The warm box of a Mars rotorcraft loses heat through its aluminium top plate. This part insulates that plate from below. Datum: the plate's centre; the box is a hexagon with two corners on the x axis.

- The wall insulation's inner faces are 115.5 mm from the centre.
- Posts in the six corners reach in to 131 mm from the centre.
- Four hexagonal hangers, 8 mm across flats, at (±34, ±66).
- Six screw heads, 7 mm across and 4 high, on a 98 mm radius, at 30° and every 60° on.
- A cable grommet in the centre, 62 mm across.
- A nut, 19 mm across flats, at (108, 0).
- Cables run 11 mm below the plate.
- Nights of −90 °C; as light as possible. Two a year.

Foam is the lightest insulation that keeps its own shape, and a flat sheet can be laser-cut with every opening in one go. It is bonded to the plate, so it needs no fixings that would carry heat.

Six millimetres buries the screw heads and leaves 5 mm above the cables. Over 0.041 m², at about 0.02 W/m·K, it passes 0.14 W for each kelvin. Thicker foam would save heat but crowd the cables.

The hexagon is 115 mm from centre to flat, 0.5 short of the wall insulation. Its sharp corners would reach 132.8 mm and foul the posts; rounded to 25 mm radius they stop at 128.9, so no notches are needed.

Hangers and screw heads share one hole size, 11 mm, which clears the hangers' 9.2 mm corners. The openings for grommet and nut, 64 and 24 mm, leave 1 mm all round.

The part in build123d (millimetres):

```python
"""Deck liner."""

from math import acos, asin, atan2, cos, hypot, pi, radians, sin
from build123d import *

CONE_R = 98
BOX_FLAT = 122
WALL_T = 0.5
POST_AF = 8
DECK_FLAT = BOX_FLAT - WALL_T
FOAM_T = 6
GROMMET_D = 56
ARMING_AT = (108, 0)
ARMING_D = 16
HANGERS = [(x, y) for x in (-34, 34) for y in (-66, 66)]


def polar(radius, angle):
    return radius * cos(radians(angle)), radius * sin(radians(angle))


def circle_of(radius, count, first=0):
    return [polar(radius, first + 360 * k / count) for k in range(count)]


def wrap(*circles, plane=Plane.XY):
    """The outline of a belt laid counter-clockwise round circles (x, y, r): a negative r is hollow, 0 a sharp corner."""
    runs = []
    for (x0, y0, r0), (x1, y1, r1) in zip(circles, circles[1:] + circles[:1]):
        way = atan2(y1 - y0, x1 - x0) + asin((r0 - r1) / hypot(x1 - x0, y1 - y0))
        runs.append(((x0 + r0 * sin(way), y0 - r0 * cos(way)), (x1 + r1 * sin(way), y1 - r1 * cos(way)), (cos(way), sin(way))))
    with BuildSketch(plane) as sketch:
        with BuildLine():
            for (start, end, way), following, circle in zip(runs, runs[1:] + runs[:1], circles[1:] + circles[:1]):
                Line(start, end)
                if circle[2]:
                    TangentArc(end, following[0], tangent=way)
        make_face()
    return sketch.sketch


def outline(*corners, plane=Plane.XY):
    """A counter-clockwise polygon whose corners (x, y, r) are rounded."""
    circles = []
    for before, (x, y, r), after in zip(corners[-1:] + corners[:-1], corners, corners[1:] + corners[:1]):
        a, b = (Vector(p[0] - x, p[1] - y).normalized() for p in (before, after))
        centre = Vector(x, y) + (a + b).normalized() * (r / sin(acos(a.dot(b)) / 2))
        circles.append((centre.X, centre.Y, r if b.cross(a).Z > 0 else -r))
    return wrap(*circles, plane=plane)


def hexagon(flat, radius):
    return outline(*[(x, y, radius) for x, y in circle_of(flat / cos(pi / 6), 6)])


CONES = circle_of(CONE_R, 6, 30)
holes = [(HANGERS + CONES, POST_AF + 3), ([(0, 0)], GROMMET_D + 8), ([ARMING_AT], ARMING_D + 8)]
flat = DECK_FLAT - FOAM_T - 0.5
corner = 25
thickness = FOAM_T

with BuildPart() as part:
    with BuildSketch():
        add(hexagon(flat, corner))
        for places, d in holes:
            with Locations(*places):
                Circle(d / 2, mode=Mode.SUBTRACT)
    extrude(amount=thickness)

result = part.part
```
